When a robot drives onto its charging dock, sprung metal shoes slide under its nose until they touch the charging pads. The pads sit in a block of 96 × 36 mm that passes through a window of 103 × 43 mm in a 3 mm aluminium tray and stands 3.5 mm below the tray's underside. The pads stand another 0.5 mm proud of the block. The tray's front edge is 58 mm ahead of the block's middle. The robot's plastic front cover hangs 2 mm ahead of that edge and ends level with the tray's underside. The shoes run in lanes that reach 44 mm to each side. They must be led smoothly down to the block's level and must never touch the tray, which would short them. Nuts and screw heads under the front of the tray start 58 mm from the centre line. Further back, from 64 mm behind the block's middle, nuts also stand in the lanes. Dry floors, a few dockings a day, and 100 robots a year.

The part must insulate, slide and carry a shape with a ramp, a collar and a hooked edge. PA12 does the first two, and powder printing makes the shape in one piece without a mould at 100 a year.

It is a skid 110 mm wide, so it covers the shoes' lanes with 11 mm to spare on each side and stays 3 mm clear of the nuts. At the front it wraps over the tray's edge with a 1.2 mm nose, so a shoe first meets plastic. The nose stays 0.5 mm clear of the front cover. A 45° bevel under it, where the shoes arrive, leaves only 0.6 mm of plastic at its inner corner. The tray's edge stands 0.3 mm behind that corner, so the adhesive must fill this gap to back it.

From there the underside drops from 1.2 to 3.5 mm over 26 mm, a slope of about 5°. It then runs level with the contact block and ends 8 mm behind it.

A collar 3 mm thick stands up in the tray's window around the block. It places the ramp for bonding and covers the window's bare metal edge. At 2.8 mm high it stays just below the tray's inner face.

The part in FreeCAD (millimetres):

```python
"""Dock ramp. Lies under the tray. It leads the dock's shoes from the tray's front edge down to the pads, and keeps them off all metal."""

import FreeCAD as App
import Part
from FreeCAD import Vector

SHEET_T = 3
TRAY_END_Y = -320
DOCK_AT = (0, -262)
DOCK_BLOCK = (96, 36, 6.5)
RAMP_W, RAMP_T, RAMP_NOSE, RAMP_SLOPE_L, RAMP_END = 110, DOCK_BLOCK[2] - SHEET_T, 1.2, 26, 8
RAMP_LIP, RAMP_PLAY = 3, 0.6
DOCK_WINDOW = [size + 2 * (RAMP_LIP + RAMP_PLAY) for size in DOCK_BLOCK[:2]]


def block(dx, dy, z0, z1, r):
    box = Part.makeBox(dx, dy, z1 - z0, Vector(-dx / 2, -dy / 2, z0))
    return box.makeFillet(r, [e for e in box.Edges if e.BoundBox.ZLength > 0.1])


edge, back = TRAY_END_Y - DOCK_AT[1], DOCK_BLOCK[1] / 2 + RAMP_END
face, nose, lip = edge - RAMP_PLAY / 2, edge - RAMP_PLAY / 2 - RAMP_NOSE, SHEET_T - 0.2

profile = [(nose, lip), (nose, 0.3), (edge, -RAMP_NOSE), (edge + RAMP_SLOPE_L, -RAMP_T), (back, -RAMP_T), (back, 0), (face, 0), (face, lip)]
outline = Part.makePolygon([Vector(-RAMP_W / 2, y, z) for y, z in profile + profile[:1]])
ramp = Part.Face(outline).extrude(Vector(RAMP_W, 0, 0))
ramp = ramp.fuse(block(*[size - RAMP_PLAY for size in DOCK_WINDOW], 0, lip, r=4))
ramp = ramp.cut(block(*[size + RAMP_PLAY for size in DOCK_BLOCK[:2]], -RAMP_T, lip, r=3))

result = ramp.removeSplitter()
Part.show(result)
```
